Job: take the drive from a small motor's pinion and pass it on, at up to 2,900 rpm, inside a greased servo. We need 50,000 a year.

The gear runs on a fixed steel pin, Ø1.6 mm. From its underside upwards, in mm:

- Fixed thrust pad, Ø3.6, at z −0.06. The next gear on the same pin starts at z 3.70.
- Motor pinion, 9.0 from the pin: brass, 10 teeth, module 0.3, 20°, shift +0.4, z −0.3 to 1.7. The ratio wanted is 5:1.
- Driven wheel on the motor's axis: 36 teeth, module 0.4, 25°, shift −0.3, z 1.4 to 3.3.
- Side walls 7.92 from the pin's axis; a fixed boss leaves 7.86 on the side away from the motor.

The teeth carry 4.4 N from the motor and 17 N to the next wheel when the servo stalls.

Speed matters more than strength here. Acetal slides well on steel and brass, and the harder-worked teeth see only about 42 MPa nominal at stall against the 65 it bears.

The wheel has 50 teeth, with a tip radius of 7.68 mm. Two more teeth would take it to 7.98 and into the side walls. Its face is only 1.0 mm wide, which is enough for 4.4 N and leaves 0.4 mm below the driven wheel.

Above it stands a 9-tooth pinion, 2.64 mm long, so the driven wheel's 1.9 mm face is covered wherever the gears float. Its root leaves 0.6 mm of plastic round the 1.65 mm bore. The upper tooth ends are bevelled for the wheel that comes down onto them.

Injection moulding makes it in one shot. Both toothings lie in one mould half, so they stay concentric. Three gates go in dimples on the underside, clear of the thrust pad.

CAD program (FreeCAD, mm):

```python
"""First gear."""

import FreeCAD as App
import Part
from FreeCAD import Vector
from math import acos, cos, pi, radians, sin, tan

BORE_LEAD_IN = 0.15


class Mesh:
    def __init__(self, module, pinion, wheel, angle, shift, addendum):
        self.module = module
        self.pinion = pinion
        self.wheel = wheel
        self.angle = angle
        self.shift = shift
        self.addendum = addendum


MESH_1 = Mesh(0.3, 10, 50, 20, 0.4, 1.0)  # a stock hob cuts its pinion
MESH_2 = Mesh(0.4, 9, 36, 25, 0.3, 0.9)  # 17 N, 42 MPa
TIP_CLEARANCE, ROOT_RISE = 0.25, 0.4
BACKLASH, TOOTH_BEVEL = 0.04, 0.2  # mm in each mesh: with the bores' play, 1.1 degrees at the servo's output shaft
FACE_1 = 1.0
FACE_2 = 1.9
GEAR_GAP = 0.4
END_PLAY = 0.18  # all that the gears on one pin can float: two wheels never come closer than 0.19
DECK_Z = 19.7
THRUST_H = 0.2
GEAR_1_Z = DECK_Z + THRUST_H + END_PLAY / 3
GEAR_2_Z = GEAR_1_Z + FACE_1 + GEAR_GAP
GEAR_3_Z = GEAR_2_Z + FACE_2 + GEAR_GAP
GATE_R_1 = 3.0
DIMPLE_D, DIMPLE_DEPTH = 1.5, 0.15  # each gate lies in a dimple, so that its stub can't scrape
GEAR_BORE = 1.65


def turned(points, x=0.0):
    """A solid of revolution about an upright axis at x, from (radius, z) points."""
    corners = [Vector(x + r, 0, z) for r, z in points]
    profile = Part.Face(Part.makePolygon(corners + corners[:1]))
    return profile.revolve(Vector(x, 0, 0), Vector(0, 0, 1), 360)


def polar(r, angle, z):
    return Vector(r * cos(angle), r * sin(angle), z)


def tip_radius(mesh, teeth, shift):
    return mesh.module * (teeth / 2 + mesh.addendum + shift)


def pinion_tip(mesh):
    return tip_radius(mesh, mesh.pinion, mesh.shift)


def gear_outline(z, mesh, teeth, shift, first):
    """Involute teeth with fully rounded roots; the first tooth points to `first` degrees."""
    alpha, pitch = radians(mesh.angle), 2 * pi / teeth
    base, tip = mesh.module * teeth / 2 * cos(alpha), tip_radius(mesh, teeth, shift)
    root = tip - (2 * mesh.addendum + TIP_CLEARANCE) * mesh.module
    foot = max(base, root + ROOT_RISE * mesh.module)

    def half_angle(r):
        roll = acos(min(base / r, 1))
        return (pi / 2 + 2 * shift * tan(alpha) - BACKLASH / mesh.module / 2) / teeth + tan(alpha) - alpha - tan(roll) + roll

    radii = [foot + (tip - foot) * f for f in (0, 0.1, 0.35, 0.65, 1)]

    def flank(at, side):
        curve = Part.BSplineCurve()
        curve.interpolate([polar(r, at + side * half_angle(r), z) for r in radii])
        return curve.toShape()

    def arc(start, middle, end):
        return Part.Arc(start, middle, end).toShape()

    edges = []
    for k in range(teeth):
        at, half = radians(first) + k * pitch, half_angle(foot)
        edges += [
            flank(at, -1),
            arc(polar(tip, at - half_angle(tip), z), polar(tip, at, z), polar(tip, at + half_angle(tip), z)),
            flank(at, 1),
            arc(polar(foot, at + half, z), polar(root, at + pitch / 2, z), polar(foot, at + pitch - half, z)),
        ]
    return Part.Face(Part.Wire(edges))


def pinion(z, mesh, toward):
    """A mesh's pinion, with a tooth toward its wheel."""
    return gear_outline(z, mesh, mesh.pinion, mesh.shift, toward)


def wheel(z, mesh, toward):
    """A mesh's wheel, with a gap toward its pinion."""
    return gear_outline(z, mesh, mesh.wheel, -mesh.shift, toward + 180 / mesh.wheel)


def tip_bevel(tip, z, way, size=TOOTH_BEVEL):
    """What a lead-in takes off the ends of teeth that face up (way 1) or down (way -1) at z."""
    return turned([(tip - size, z), (tip + size, z), (tip + size, z - 2 * way * size)])


def dimples(radius, z, way, count=3):
    """A dimple for each pin gate, in a face at z that looks up (way 1) or down (way -1)."""
    return Part.makeCompound([
        Part.makeCylinder(DIMPLE_D / 2, DIMPLE_DEPTH, polar(radius, 2 * pi * k / count, z), Vector(0, 0, -way))
        for k in range(count)
    ])


def bore(d, z, depth, x=0.0, lead_in=BORE_LEAD_IN):
    """A hole from z, up (depth > 0) or down, with a lead-in at its mouth."""
    step = lead_in if depth > 0 else -lead_in
    return turned([(0, z), (d / 2 + lead_in, z), (d / 2, z + step), (d / 2, z + depth), (0, z + depth)], x)


height = GEAR_3_Z - END_PLAY / 3 - GEAR_1_Z
gear = wheel(0, MESH_1, 180).extrude(Vector(0, 0, FACE_1))
gear = gear.fuse(pinion(FACE_1, MESH_2, 180).extrude(Vector(0, 0, height - FACE_1))).removeSplitter()
gear = gear.cut(tip_bevel(pinion_tip(MESH_2), height, 1))
gear = gear.cut(dimples(GATE_R_1, 0, -1))
gear = gear.cut(bore(GEAR_BORE, 0, height))

result = gear
Part.show(result)
```
